- Hinge of one finger in a prosthetic hand; the finger swings 105° on it.
- Datum: the finger's middle plane.
- A bronze wheel and two steel plates, all with 4 mm bores, turn on it within 3.9 mm either side. The finger's polyurethane lugs lie outside the plates, out to 5 mm. The frame's cheeks, which hold the bushes, begin at 5.85 mm.
- Plain 4 mm bushes carry it, from 5.1 to 9.1 mm each side. On the hand's outer sides the bush lies from 6.25 to 10.25.
- Three fingers share one line, 19 mm apart. That line is open at one end and closed 9.3 mm beyond the last finger's plane. The fourth finger has a line of its own, also open on the outside only.
- Nothing may creep out, yet a finger must be replaceable.
- Worst load: 745 N across the shaft, briefly, spread over the wheel and plates.
- 80 a year, all alike if possible.

One shaft pattern serves all four fingers: 3.96 mm across and 19.1 long, so that three lie end to end in the shared line with 0.1 mm between them.

The tapped end has an M2.5 thread and, 4.55 mm in, a groove for a 3.2 mm E-clip. On the two outer shafts a screw head outside and a clip inside grip the cheek between them. The outer shaft then shuts the inner two in. The same thread takes a long screw that draws any shaft out.

Bending decides the steel. On an outer finger, with bushes centred 7.1 and 8.25 mm away, the moment is about 2,100 N mm, and on a 6.1 mm³ section that is about 345 MPa. The clip's groove, 3.2 mm across, sees nearly as much. Soft 303 would yield, so the bar has to be cold drawn, and the full load needs a proof test.

303 turns and taps cleanly and doesn't rust. The surface is ground, which leaves 0.04 mm in the bores.

CAD program (CadQuery, mm):

```python
"""Knuckle shaft. Z runs along it, from the plain end at 0 to the tapped end. The finger's middle plane lies at 8.75 in the two outer shafts, and at 8.95 and 9.15 in the inner two.

The two outer shafts hold their cheek between an end screw and an E-clip, and the one in the shared line shuts the inner two in. The M2.5 thread also draws them out."""

import cadquery as cq

SHAFT_D = 3.96
KNUCKLE_SHAFT_L = 19.1
CLIP = (3.2, 7, 0.6)
CLIP_GROOVE = (4.55, 5.2)
END_THREAD = 3.7
END_HOLE = 5.1


def make_pin(d, length, lead=None):
    lead = lead or d / 10
    return cq.Workplane("XY").circle(d / 2).extrude(length).faces("<Z or >Z").edges().chamfer(lead)


blank = make_pin(SHAFT_D, KNUCKLE_SHAFT_L, 0.3)

end_hole = (
    cq.Workplane("XZ", origin=(0, 0, KNUCKLE_SHAFT_L))
    .polyline([(0, 0), (1.25, 0), (1.25, -END_THREAD), (1.025, -END_THREAD), (1.025, 0.6 - END_HOLE), (0, -END_HOLE)])
    .close()
    .revolve(360, (0, 0, 0), (0, 1, 0))
)
clip_groove = (
    cq.Workplane("XY", origin=(0, 0, KNUCKLE_SHAFT_L - CLIP_GROOVE[1]))
    .circle(3)
    .circle(CLIP[0] / 2)
    .extrude(CLIP_GROOVE[1] - CLIP_GROOVE[0])
)
shaft = blank.cut(end_hole).cut(clip_groove)

result = shaft
```
